Fuel that an engine doesn't burn flows back to its tank, up to 270 litres an hour. Design the stub through which it enters.

- It stands upright in a 10.4 mm hole in the tank's top plate, which is 5 mm thick and of welded aluminium.
- A hose of 10 mm bore pushes onto it from above and is held by a clamp. The hose's end may come down to the plate.
- If the hose is opened below fuel level, the tank must not siphon empty through it.
- Diesel inside, damp salt air outside, constant vibration.
- Two tanks a boat, four boats a year: eight.

Siphoning decides the length. The stub reaches only 5 mm below the top plate. A full tank or a sloping boat can cover its mouth, but a siphon then draws off only the fuel above the mouth, and breaks when the level falls to it. With 5 mm in the plate and 60 mm above it for hose and clamp, that makes 70 mm.

The hose fixes the outside at 10 mm. A 2 mm wall gives the weld something to bite on and keeps the clamp from crushing the tube. The bore is then 6 mm, or 28 mm², and 270 l/h passes at 2.7 m/s, which is acceptable in so short a piece.

Aluminium 6063-T6 tube is stocked in this size and welds to the plate. Each stub is sawn square at both ends. On a smooth, oily tube that never stops shaking, the clamp alone isn't enough: the hose can creep off and spill up to 270 l/h of diesel below deck. So the stub has three round-bottomed grooves, turned 0.5 mm deep and 4 mm apart, the first 10 mm from the upper end. The clamp sits over them and presses the hose into them. That leaves 1.5 mm of wall.

The model, in build123d:

```python
"""Return pipe."""

import math
from build123d import *

def sin(a):
    return math.sin(math.radians(a))


def cos(a):
    return math.cos(math.radians(a))


CUT = Mode.SUBTRACT


def tube(d, wall, length, mitre=0):
    with BuildPart() as part:
        with BuildSketch():
            Circle(d / 2)
            Circle(d / 2 - wall, mode=CUT)
        extrude(amount=length + d)
        split(bisect_by=Plane((0, 0, length), z_dir=(sin(mitre), 0, cos(mitre))), keep=Keep.BOTTOM)
    return part.part


TANK_PIPES = {"fill": ((730, 0), 38, 3, 90), "vent": ((-450, 0), 16, 2, 70), "feed": ((840, 130), 16, 3, 590), "return": ((840, -130), 10, 2, 70)}  # place, diameter, wall, length; the return ends close under the tank's top, and can't siphon it empty

HOSE_GROOVES, HOSE_GROOVE = (10, 14, 18), (0.5, 1)  # under the hose's clamp: distances from the upper end; depth and radius


def make_return_pipe():
    (_, d, wall, length), (depth, r) = TANK_PIPES["return"], HOSE_GROOVE
    with BuildPart() as part:
        add(tube(d, wall, length))
        with Locations(*((0, 0, length - down) for down in HOSE_GROOVES)):
            Torus(d / 2 - depth + r, r, mode=CUT)
    return part.part


result = make_return_pipe()
```
